The piece drives one rubber track of a small indoor robot from a 2 mm steel shaft, and its outer face should look like a closed tank wheel. Take the track's middle plane as datum. The shaft comes from the hull side, 10 mm inward, and ends 4 mm outward; it is knurled from 3 mm inward to 3 mm outward, and the piece is pressed on it. The band is 11.4 mm wide and 1 thick, and runs at a pitch of 5.27 mm. At both edges it has driving lugs, 5.7 to 7.1 mm from the datum, each 3.4 long and 1.5 thick, their centres 0.9 above the band's inner face. Guide teeth 1.4 wide stand 2.2 inward along the middle. One turn should advance the track about 63 mm. Torque is 24 mN m in use and 48 at stall. 100,000 are needed a year.

An advance of 63 mm at 5.27 mm pitch means twelve teeth, with the band's inner face on a radius of 9.5 mm. Two plain discs carry the band there, and the guide teeth run between them with at least 0.5 mm a side.

Two toothed discs, 1.1 mm thick and 11.3 in radius, stand outside the band and push on the lugs at both edges, so the pull stays even. Their flanks lean 32 degrees, which lets a lug in and out freely. At stall the lugs share 48 / 10 = 4.8 N.

I mould it in ABS. The grooves between the discs cannot leave an axial mould, so two slides form them. The bore is blind, which keeps the outer face closed; it grips the shaft at 1.97 mm over its last 7 mm and is wider before that, so it starts easily. The shaft's knurl lies within those 7 mm and keeps the hub from turning on it. The hub reaches inward to 0.5 mm from the hull. A cap, bolt heads and rivets on the face are there for looks.

The model, in CadQuery:

```python
"""Sprocket."""

import math
import cadquery as cq

HULL_HALF = 29.5
TRACK_Y = 39.5
DRUM_R, STAR_R, STAR_TEETH = 9.5, 11.3, 12
STAR_FACE, STAR_THICK = 7, 1.1
STAR_TIP, STAR_FLANK, STAR_ROOT_R = 0.7, 32, 1.2  # a tooth's land; degrees between its flank and the middle of the gap
DISC_GAP, DISC_THICK = 1.2, 1.3
RIVET_CIRCLE, RIVET_D = 7.3, 0.8
SHAFT_D = 2
SHAFT_LONG = 42
SHAFT_FROM = 1.5
SHAFT_GRIP = 0.03


def rod(x, y, foot, top, d):
    """A plain cylinder: a pin or a short seat."""
    return cq.Workplane("XY", origin=(x, y, min(foot, top))).circle(d / 2).extrude(abs(top - foot))


def turned(points):
    """Revolves an outline of (radius, z) points about z."""
    return cq.Workplane("XZ").polyline(points).close().revolve(360, (0, 0), (0, 1))


def ring(shape, z, radius, count, start=0):
    """Copies of a shape, evenly spaced on a circle at height z."""
    return (
        cq.Workplane("XY", origin=(0, 0, z))
        .polarArray(radius, start, 360, count)
        .eachpoint(lambda loc: shape.moved(loc), useLocalCoordinates=True)
    )


def star_wheel(hub):
    """Two toothed discs for the track's lugs, two plain ones beside its guide teeth."""
    back, disc = STAR_FACE - STAR_THICK, DISC_GAP + DISC_THICK
    half = [(hub, DISC_GAP - 0.15), (DRUM_R, DISC_GAP + 0.1), (DRUM_R, disc - 0.1), (hub, disc + 0.15),
            (hub, back - 0.3), (DRUM_R - 0.2, back), (STAR_R, back), (STAR_R, STAR_FACE), (0, STAR_FACE)]
    turn, floor = math.radians(180 / STAR_TEETH), DRUM_R - 0.05
    tip_x = STAR_R * math.cos(turn) + STAR_TIP / 2 * math.sin(turn)
    tip_y = STAR_R * math.sin(turn) - STAR_TIP / 2 * math.cos(turn)
    flank = [(x, tip_y + (x - tip_x) * math.tan(math.radians(STAR_FLANK))) for x in (floor, STAR_R + 0.05)]
    gap = (
        cq.Workplane("XY")
        .polyline([(x, -y) for x, y in flank] + flank[::-1])
        .close()
        .extrude(STAR_THICK + 0.5)
        .edges("|Z and <X")
        .fillet(STAR_ROOT_R)
    )
    rivet = cq.Solid.makeCone(RIVET_D / 2, RIVET_D / 4, 0.25)
    return (
        turned([(r, -z) for r, z in reversed(half)] + half)
        .cut(ring(gap.val(), back - 0.5, 0, STAR_TEETH))
        .cut(ring(gap.val(), -STAR_FACE, 0, STAR_TEETH))
        .union(ring(rivet, STAR_FACE, RIVET_CIRCLE, STAR_TEETH, 180 / STAR_TEETH))
    )


hub, inner, bore = 2.7, HULL_HALF + 0.5 - TRACK_Y, (SHAFT_D - SHAFT_GRIP) / 2
shaft_end = SHAFT_FROM + SHAFT_LONG - TRACK_Y

hub_cap = turned([(0, STAR_FACE), (5.4, STAR_FACE), (5.2, STAR_FACE + 0.4), (2.8, STAR_FACE + 0.4),
                  (2.6, STAR_FACE + 1), (0, STAR_FACE + 1)])
bolt_heads = ring(cq.Solid.makeCone(0.6, 0.45, 0.5), STAR_FACE + 0.4, 3.8, 8)
shaft_seat = turned([(0, inner), (bore + 0.45, inner), (bore + 0.15, inner + 0.4), (bore + 0.08, shaft_end - 7.3),
                     (bore, shaft_end - 7), (bore, shaft_end), (0, shaft_end)])

result = (
    star_wheel(hub)
    .union(rod(0, 0, inner, -STAR_FACE, 2 * hub))
    .union(hub_cap)
    .union(bolt_heads)
    .cut(shaft_seat)
)
```
